Design a cam for a toy with beating wings that can also serve as a connecting plate. Two of them, side by side on 8 mm of a 4.8 mm cross axle with 1.85 mm arms, must lift a round shoe of 3.7 mm radius by 5 to 6 mm, twice a turn. The shoe is straight above the axle and pushes with up to 11 N; another 4.8 mm shaft runs 16 mm below. As a plate it joins cross axles that stand 8 or 16 mm apart. Each kit takes eight in grey, four of them as cams, and six in teal: 400,000 and 300,000 a year, running dry indoors.

One lobe on each plate, set nose to heel, gives two lifts a turn from a single shape. The outline is a heel of 7.1 mm radius and a nose of 3.9 mm, 12 mm apart. The axle passes 4 mm from the heel's centre toward the nose. The shoe then stands at 8 + 3.9 + 3.7 = 15.6 mm over a nose. Between the noses it rests on the straight flanks, at (10.8 - 4 x 0.267) / 0.964 = 10.1: a lift of 5.5 mm. The nose sweeps 11.9 mm and clears the lower shaft by 1.7.

Cross holes at -4, 4 and 12 mm from the heel's centre give the 8 and 16 mm spacings. A fourth lies at 0. The three nearest run into one another, and their upright arms still locate an axle.

At 3.8 mm thick, two plates fit the 8 mm. Pockets 0.8 mm deep lighten both faces, while the rim keeps its full width for the shoe. It is injection moulded in ABS, without side cores.

CAD program (FreeCAD, mm):

```python
"""Egg plate. The system's cam; it serves as a plate too."""

import math
import FreeCAD as App
import Part
from FreeCAD import Vector

SIDES = (-1, 1)  # the plate's two faces
PITCH = 8
PLAY = 0.1  # off each face, so that neighbours never bind
THIN = PITCH / 2 - 2 * PLAY
AXLE, ARM = 4.8, 1.85  # the standard cross axle: across its tips, and the width of an arm
GRIP = 0.05  # interference of pins, axles, bars and studs
RELIEF = 0.05
EGG_R, EGG_NOSE_R, EGG_NOSE, EGG_AXLE = 7.1, 3.9, 12, 4  # as a cam it turns about its third hole


def polar(r, angle):
    return r * math.cos(math.radians(angle)), r * math.sin(math.radians(angle))


def cross_socket(d=AXLE - GRIP):
    """Its ends grip the tips of an axle's arms; the flanks are clear, and only carry the torque."""
    r, flank = d / 2, (ARM + RELIEF) / 2
    tip = math.sqrt(r**2 - flank**2)
    edges = []
    for angle in (0, 90, 180, 270):
        turn = App.Rotation(Vector(0, 0, 1), angle)
        a, m, b, corner, c = (
            turn.multVec(Vector(x, y, 0))
            for x, y in ((tip, -flank), (r, 0), (tip, flank), (flank, flank), (flank, tip))
        )
        edges += [
            Part.Arc(a, m, b).toShape(),
            Part.LineSegment(b, corner).toShape(),
            Part.LineSegment(corner, c).toShape(),
        ]
    return Part.Face(Part.Wire(edges))


def egg_outline(heel, heel_r, nose, nose_r):
    """Two circles on x, joined by their tangents."""
    angle = math.degrees(math.acos((heel_r - nose_r) / (nose - heel)))
    a, b = (Vector(x, 0, 0) + Vector(*polar(r, angle), 0) for x, r in ((heel, heel_r), (nose, nose_r)))
    a2, b2 = Vector(a.x, -a.y, 0), Vector(b.x, -b.y, 0)
    return Part.Face(Part.Wire([
        Part.Arc(a, Vector(heel - heel_r, 0, 0), a2).toShape(),
        Part.LineSegment(a2, b2).toShape(),
        Part.Arc(b2, Vector(nose + nose_r, 0, 0), b).toShape(),
        Part.LineSegment(b, a).toShape(),
    ]))


part = egg_outline(0, EGG_R, EGG_NOSE, EGG_NOSE_R).extrude(Vector(0, 0, THIN))
part.translate(Vector(0, 0, -THIN / 2))

recess = egg_outline(0, EGG_R - 1.1, EGG_NOSE, EGG_NOSE_R - 1.1).extrude(Vector(0, 0, 2 * 0.8))
slot = egg_outline(-EGG_AXLE, 6.2 / 2, EGG_NOSE, 6.2 / 2).extrude(Vector(0, 0, 2 * 0.8))
recess = recess.cut(slot)
for way in SIDES:
    part = part.cut(recess.translated(Vector(0, 0, way * THIN / 2 - 0.8)))

socket = cross_socket().extrude(Vector(0, 0, 2 * THIN))
for x in (-EGG_AXLE, 0, EGG_AXLE, EGG_NOSE):
    part = part.cut(socket.translated(Vector(x, 0, -THIN)))

result = part.removeSplitter()
Part.show(result)
```
